Spacers for a gas spring's eyes, please: 600 a year.

Each eye has a spherical plain bearing on a fixed pin of 35. From the bearing's centre, its inner ring ends at 12.5 on both sides, with a face 39.8 across. A boss stands at 20.5 on one side and the pin's head at 20.5 on the other. The spacer fills either gap and leaves 0.2 mm of float. On one side of the eye it sits inside a shoulder bored 47, which swings round it.

The spring pulls with 31 kN square to the pin, all of it carried by the bearing. The pin can tilt 0.3°, so the spacer gets only the small sideways part. The joint turns slowly, indoors, without grease.

The gap sets the length: 20.5 - 12.5 - 0.2 = 7.8 mm. A bore of 35.5 slips over the pin and still meets the bearing ring, whose face ends at 39.8.

The outside is the free choice. At 45 mm it leaves 1 mm all round in the 47 mm shoulder, so eye and spacer don't rub, and it gives a broad face against boss and head.

The load is slight. Tilted by 0.3°, 31 kN pushes sideways with about 160 N, which is 0.6 MPa on the ring's face. Plain C45 needs no hardening for that.

It is turned and bored from tube, parted off and faced to length, since only the length matters much. Tumbling takes off the burrs, and blackening protects it in a dry hall.

The part in build123d (millimetres):

```python
"""Eye spacer. z = 0 is its face toward the bearing's inner ring, 12.5 from the bearing's centre."""

from functools import cache
from build123d import *

CENTRE = ((0, 0),)
UP = (Align.CENTER, Align.CENTER, Align.MIN)
END_FLOAT = 0.2
SPRING_EYE = 40
SPRING_GAP = SPRING_EYE / 2 + 0.5
EYE_BALL = (47, 25)
EYE_SPACER = (35.5, 45, SPRING_GAP - EYE_BALL[1] / 2 - END_FLOAT)


def disc(d, z0, z1, mode=Mode.ADD, points=CENTRE):
    with Locations(*((x, y, z0) for x, y in points)):
        Cylinder(d / 2, z1 - z0, align=UP, mode=mode)


@cache
def sleeve(inside, outside, width):
    with BuildPart() as part:
        disc(outside, 0, width)
        disc(inside, 0, width, Mode.SUBTRACT)
    return part.part


result = sleeve(*EYE_SPACER)
```
